When a walking robot stands on two limbs, toes swing down beside each foot to widen it; this is the toe on one side. The servo horn's face is the datum, with z outward and x from the horn's axis to the floor. The horn is 22 mm across, with eight M2 threads on a 16 mm circle and a 7 mm boss 2 mm high. The floor lies at x = 86, and support is wanted at least 80 mm out from the horn. Two 7 mm spacers lead to the toe opposite; they end at the datum with M3 threads at x = 19, y = -20.5 and x = 29, y = -22.5, and one of them also acts as the toes' stop. The toe carries up to 138 N standing, when a side push tips the foot's whole load onto it, and 154 N in a push-off. Four are needed a year.

The toe has to run down and outward, then lie along the floor. One strip with two bends does that: 42° out, then 48° more, ending square to the horn. The last 33 mm is straight and gives a line of contact out to z = 91.5.

The strip is 12 × 5 mm. With 154 N at the very tip, the lever to the flat root is 89 mm: 13.7 N m on 50 mm³ is 274 MPa. That is about the yield of 6061-T6, so I use 7075-T6. This alloy cracks in tight bends, hence the 32 mm inside radius, over six thicknesses.

A 26 mm round end takes the horn's eight screws, with a 7.2 mm hole over its boss. An ear beside it reaches both spacers, 13 mm wide to the first and 9 mm to the second, so the stop's force goes straight into the bar.

The outline is cut by water jet, since a laser leaves fine cracks along this alloy's edges, which the bends would open. It is then bent on a brake and drilled in a jig.

The part in CadQuery (millimetres):

```python
"""Left toe bar."""

from math import atan2, cos, degrees, hypot, radians, sin, tan
import cadquery as cq

CLEAR = {2: 2.4, 2.5: 2.9, 3: 3.4, 4: 4.5}
TIP_HALF = 17
HORN_FACE = 21.5
HORN_CIRCLE = 8
HORN_PILOT = 7.2
HORN_HOLE = 2.2
TOE_THICK, TOE_WIDE, TOE_HUB, TOE_BEND, TOE_ANGLE, TOE_RADIUS, TOE_REACH, TOE_TIP = 5, 12, 26, 39, 42, 32, 86, 113  # bends of over six thicknesses for 7075-T6
TIE_D = 7
TIE_EAR = (13, 9)
TIES = (19, -TIP_HALF - TIE_D / 2), (29, -22.5)  # the floor presses the first against the frame, so the servo holds nothing in the stance


def slot(start, end, d):
    """A slot of the bar's thickness, with its round ends centred on two points."""
    dx, dy = end[0] - start[0], end[1] - start[1]
    return (
        cq.Workplane("XY")
        .center((start[0] + end[0]) / 2, (start[1] + end[1]) / 2)
        .slot2D(hypot(dx, dy) + d, d, degrees(atan2(dy, dx)))
        .extrude(TOE_THICK)
    )


def toe_blank():
    """The flat part of a toe bar, up to its first bend."""
    straight = TOE_BEND - (TOE_RADIUS + TOE_THICK) * tan(radians(TOE_ANGLE / 2))
    first, second = TIES
    blank = (
        cq.Workplane("XY")
        .circle(TOE_HUB / 2)
        .extrude(TOE_THICK)
        .union(cq.Workplane("XY").box(straight, TOE_WIDE, TOE_THICK, centered=(False, True, False)))
        .union(slot((0, 0), first, TIE_EAR[0]))
        .union(slot(first, second, TIE_EAR[1]))
    )
    # inside corners: hub to bar, bar to ear, ear to hub, and both sides of the ear's tip
    corners = [(11.53, 6), (14.42, -6), (2.89, -12.68), (24.48, -17.01), (22.72, -25.83)]
    edges = [
        blank.edges("|Z").edges(cq.selectors.NearestToPointSelector((x, y, TOE_THICK / 2))).val()
        for x, y in corners
    ]
    return blank.newObject(edges).fillet(2), straight


def toe_legs():
    """The straight lengths of a toe bar after its first and after its second bend."""
    first, second = ((TOE_RADIUS + TOE_THICK) * tan(radians(a / 2)) for a in (TOE_ANGLE, 90 - TOE_ANGLE))
    run = TOE_REACH - TOE_BEND
    return run / cos(radians(TOE_ANGLE)) - first - second, TOE_TIP - HORN_FACE - run * tan(radians(TOE_ANGLE)) - second


def bend(start, a, b):
    """The point where a bend from the given start has turned from slope a to slope b."""
    r, a, b = TOE_RADIUS + TOE_THICK / 2, radians(a), radians(b)
    return start[0] + r * (sin(b) - sin(a)), start[1] + r * (cos(a) - cos(b))


(flat, straight), (slant, tip) = toe_blank(), toe_legs()

p0 = (straight, TOE_THICK / 2)
p1 = bend(p0, 0, TOE_ANGLE)
p2 = (p1[0] + slant * cos(radians(TOE_ANGLE)), p1[1] + slant * sin(radians(TOE_ANGLE)))
p3 = bend(p2, TOE_ANGLE, 90)
path = (
    cq.Workplane("XZ")
    .moveTo(*p0)
    .threePointArc(bend(p0, 0, TOE_ANGLE / 2), p1)
    .lineTo(*p2)
    .threePointArc(bend(p2, TOE_ANGLE, (TOE_ANGLE + 90) / 2), p3)
    .lineTo(p3[0], p3[1] + tip)
)
bar = (
    cq.Workplane("YZ", origin=(straight, 0, TOE_THICK / 2))
    .rect(TOE_WIDE, TOE_THICK)
    .sweep(path)
)

result = (
    flat
    .pushPoints([(0, 0)])
    .circle(HORN_PILOT / 2)
    .cutBlind(TOE_THICK)
    .polarArray(HORN_CIRCLE, 0, 360, 8)
    .circle(HORN_HOLE / 2)
    .cutBlind(TOE_THICK)
    .pushPoints(TIES)
    .circle(CLEAR[3] / 2)
    .cutBlind(TOE_THICK)
    .union(bar)
)
```
